Subject: top cover for the lift platform of a sewer crawler. It keeps rubble off the lead screw below and carries a 1 kg accessory near x = 85. People will also lean on it, say 100 N.

Origin: middle of the platform frame's front edge, on its top face; x runs rearward. The frame has an opening from x = 23 to 151, 66 mm wide. Its M3 threads, 6 mm deep, are at x = 9 (y ±30), x = 50 and 117 (y ±41.5) and x = 161 (y ±32).

The camera nose stands at x = 0 and rises 2 mm above the frame. The next cover, 2 mm thick, starts at x = 171. Side plates stand 92 mm apart. The top should be smooth, so that nothing catches. It need not seal. 200 a year.

The neighbours on both ends rise 2 mm, so 2 mm sheet makes the top flush. That is also just enough for M3 countersinks, which are 1.7 mm deep. The lid is laser-cut 5052, which stands up to the wet.

A 100 N hand at mid-span, carried by a strip as wide as the 66 mm span, gives 100 × 66 / 4 over 44 mm³, about 38 MPa. The accessory adds a tenth of that.

The lid is 170.5 mm long, with gaps of 0.2 mm to the nose and 0.3 mm to the next cover. Its width is the full 92 mm between the side plates. That leaves no nominal gap, so the tolerance must lie wholly on the minus side, coating included. Eight sunk screws hold it.

CAD program (build123d, mm):

```python
"""Platform lid. Here x = 0 lies 175 mm behind the frame's front edge; z = 0 is the frame's top face."""

from build123d import *

SIDES = (-1, 1)  # left, right
CLEAR = {2: 2.4, 2.5: 2.9, 3: 3.4, 4: 4.5, 5: 5.5, 6: 6.6}  # ISO 273 clearance holes
SUNK_HEAD = 2.24  # ISO 10642 head diameter, in thread diameters
RAIL_Y = 46
FRAME_X0 = -175
LID_T = 2
SEAM_X = -4
LID_SCREWS = [(x, s * y) for x, y in ((-166, 30), (-125, 41.5), (-58, 41.5), (-14, 32)) for s in SIDES]
DOWN = (Align.CENTER, Align.CENTER, Align.MAX)


def outline(*corners, plane=Plane.XY):
    """A face through corners (u, v), or (u, v, radius) where one is rounded."""
    face = Face(Wire.make_polygon([c[:2] for c in corners]))
    for u, v, radius in (c for c in corners if len(c) == 3):
        face = face.fillet_2d(radius, [face.vertices().sort_by_distance((u, v, 0))[0]])
    return plane * (face if face.normal_at().Z > 0 else -face)


def sink(d, depth):
    Cylinder(d / 2, depth, align=DOWN, mode=Mode.SUBTRACT)


def mouth(d, lead):
    Cone(d / 2, d / 2 + lead, lead, align=DOWN, mode=Mode.SUBTRACT)


def countersunk(d, through):
    sink(CLEAR[d], through)
    mouth(CLEAR[d], (SUNK_HEAD * d - CLEAR[d]) / 2)


with BuildPart() as lid:
    extrude(outline((FRAME_X0 + 0.2, -RAIL_Y), (SEAM_X - 0.3, -RAIL_Y), (SEAM_X - 0.3, RAIL_Y), (FRAME_X0 + 0.2, RAIL_Y)), LID_T)
    with Locations(*[(x, y, LID_T) for x, y in LID_SCREWS]):
        countersunk(3, LID_T)

result = lid.part
```
